This lever opens and closes 50 A DC in one pole of a breaker. A carrier swings it by a pin; a spring opens it and also presses it shut.

From the carrier's axle, with the breaker off, X toward the fixed contact and Y to the front:
- Axle 2 mm. The pin, 2.2 mm, lies 13.2 mm away at 104 degrees from X; 1.8 mm is free along it.
- The carrier turns 18.3 degrees until the contacts touch, then 6.3 more.
- Fixed tip: 4 mm square, face at X 6.2, centre at Y -18.5. Open gap at least 5 mm.
- Spring: 3.0 mm inside, pushing toward +X along Y 5.1, its end at X 1.1.
- Housing rib that stops it open: face at X -6.3, Y -16 to -7.
- A trip anvil strikes it toward -X, about 8 mm behind the axle.
- Two pegs, 2 mm thick, cross its plane and must stay clear: the carrier's at X 0.6, Y 14.2, and the trip lever's at X 6.5, Y 6.3.
- A flexible braid is brazed to its side between Y -15 and -10.
- Contact force about 5 N; 1,000,000 a year.

Every neighbour acts in one plane, so a flat blank does the whole job. I stamp it from ETP copper 1.52 mm thick, which leaves 0.28 mm of play on the pin, and silver it against oxide on the contact face.

It hangs on the pin by a 2.35 mm hole. Round the axle it has a slot 2.2 mm wide with 1.6 mm of travel, square to the line toward the pin. The carrier can therefore go on after the contacts meet, which builds contact force and takes up wear.

The contact face is about 2.1 mm wide between its rounded corners and comes flat onto the tip after 18.3 degrees. Open, it stands 5.7 mm off. Beyond it a horn continues to the rear for the arc to run onto.

A tongue 2.3 mm wide enters the spring and holds it in line. Straight edges meet the rib and the anvil, so blows land on a face and not on a corner.

CAD program (CadQuery, mm):

```python
"""Moving contact. Origin on the pivot, lying at OFF. It hangs on the latch pin; the slot round the axle gives the overtravel."""

import math

import cadquery as cq


def polar(r, angle):
    return r * math.cos(math.radians(angle)), r * math.sin(math.radians(angle))


NOSE = 22.5
RIM = 2
NOSE_IN = NOSE - RIM
STRIP_T = 1.21
ARM_T = 1.52
PIVOT = cq.Vector(-9, 40)
BORE = 2.2
LATCH_R = 13.2
LATCH_A = 104
PIN_BORE = 2.35
HAMMER_FACE = 0.85
SPRING_Y = 5.1  # line of the contact spring, in front of the pivot
BUFFER = (-17.7, -15.3, 24, 33)  # rib that the opening contact lands on
TOUCH_A = 18.3
LATCH_AT = polar(LATCH_R, LATCH_A)
FIXED_X = -1.2
TIP_Y = 21.5
TIP_T = 1
CONTACT_SPRING = (0.7, 4.4, 9, 15, 12.6)

seat, way = CONTACT_SPRING[4] - NOSE_IN - PIVOT.x, LATCH_A - 90
face, mid = FIXED_X - STRIP_T / 2 - TIP_T - PIVOT.x, TIP_Y - PIVOT.y

# contact arm, arcing horn and face for the anvil, sized where they meet the tip
arm = (
    cq.Workplane("XY")
    .polyline([(-2.7, 1.6), (-4.1, -8), (-1.8, -14.5), (1.2, -19), (1.5, -23), (3.7, -23), (face, mid - 1.4), (face, mid + 1.4),
               (HAMMER_FACE, -10), (HAMMER_FACE, -6), (3.95, -1.8), (3.95, 1.6), (0, 2.4)])
    .close()
    .extrude(ARM_T / 2, both=True)
    .edges("|Z")
    .filter(lambda e: e.Center().y < -4)
    .fillet(1)
    .rotate((0, 0, 0), (0, 0, 1), -TOUCH_A)
)

head = (
    cq.Workplane("XY")
    .polyline([(seat, 0), (4.1, 0), (4.6, 7), (4.4, 10.4), (-1, 13.4), (-4, 10.8), (seat, SPRING_Y + 3.2),
               # spigot for the spring
               (seat, SPRING_Y + 1.15), (seat - 1.8, SPRING_Y + 1.15), (seat - 1.8, SPRING_Y - 1.15), (seat, SPRING_Y - 1.15)])
    .close()
    .extrude(ARM_T / 2, both=True)
)
eye = cq.Workplane("XY").moveTo(*LATCH_AT).circle(5.2 / 2).extrude(ARM_T / 2, both=True)

# flat for the buffer
flat = (
    cq.Workplane("XY")
    .box(BUFFER[1] - PIVOT.x - 0.05 + 10, 20, 2 * ARM_T, centered=(False, False, True))
    .translate((-10, -20, 0))
)

holes = (
    cq.Workplane("XY")
    .moveTo(*LATCH_AT)
    .circle(PIN_BORE / 2)
    .moveTo(*polar(0.8, way))
    .slot2D(2 * (1.5 - 0.8) + BORE, BORE, way)
    .extrude(ARM_T, both=True)
)

result = arm.union(head).cut(flat).union(eye).cut(holes)
```
